We need the piece that keeps a motor pinion on its shaft in the base drive of an industrial arm, 300 a year.

The pinion has a 35 mm bore with a 0.5 mm chamfer, and the tooth roots begin at 58.75 mm diameter. Take its end face as the datum. The motor shaft stops 2 mm inside that face and has an M12 thread in its centre. The screw's head is 18 mm across and 12 mm high, and it is tightened to 20 kN. A key carries the torque; its 10 mm wide keyway reaches 20.8 mm from the axis. The teeth are straight, so they give no axial push.

The cavity beyond the datum is 24 mm deep, screw head included. The piece turns at up to 3,000 rpm in grease and must not dish, or the pinion works loose.

The screw pulls at the centre, but the pinion can only be held outside its chamfered 36 mm bore. So this is a small plate in bending.

A disc of 46 mm gives a 5 mm seat, 1.6 mm at the keyway's corners, and clears the teeth. The hole is 13.5 mm for the M12 screw. Half the load, 10 kN, acts over a lever of about 6.4 mm between the head and the edge of the bore, which makes 64 Nm. Across the disc's diameter, 32.5 mm of material 6.35 mm thick then sees about 295 MPa, and more at the hole's edge. Mild steel of 235 MPa would dish, so I take 450 HB wear plate.

That plate comes hard and flat, and a laser cuts both outlines in one pass with no heat treatment afterwards. Disc and screw head together take 18.4 mm of the 24 mm cavity. Because the shaft stops short, the disc clamps the pinion and never the shaft.

The part in build123d (millimetres):

```python
"""J1 end washer."""

from build123d import *

def steps(start, *lands):
    """Corners (diameter, z) of a stepped shaft or bore; a land is (diameter, where it ends)."""
    starts = [start, *(end for _, end in lands)]
    return [corner for (d, end), z in zip(lands, starts) for corner in ((d, z), (d, end))]


EDGE = 0.5  # lead-in on turned pieces
J1_WASHER = (46, 13.5, 6.35)


def broken(outline, edge):
    """An anticlockwise outline with its square outside corners chamfered."""
    out = []
    for before, here, after in zip(outline[-1:] + outline[:-1], outline, outline[1:] + outline[:1]):
        a, b = Vector(here) - Vector(before), Vector(after) - Vector(here)
        if here[0] > 0 and min(a.length, b.length) > 3.2 * edge > 0 and a.normalized().cross(b.normalized()).Z > 0.999 and abs(a.X * a.Y) < 1e-9:
            out += [tuple(Vector(here) - a.normalized() * edge)[:2], tuple(Vector(here) + b.normalized() * edge)[:2]]
        else:
            out.append(here)
    return out


def half_outline(outside, inside=None, edge=EDGE):
    """Corners (radius, z) of a round piece's half section."""
    inside = inside or [(0, outside[0][1]), (0, outside[-1][1])]
    return broken(list(dict.fromkeys((d / 2, z) for d, z in [*outside, *reversed(inside)])), edge)


def half_section(outline):
    with BuildSketch(Plane.XZ) as sketch:
        Polygon(*outline, align=None)
    return sketch.sketch


def plain_ring(d, hole, length, edge=0):
    with BuildPart() as part:
        revolve(half_section(half_outline(steps(0, (d, length)), steps(0, (hole, length)), edge)), Axis.Z)
    return part.part


result = plain_ring(*J1_WASHER)
```
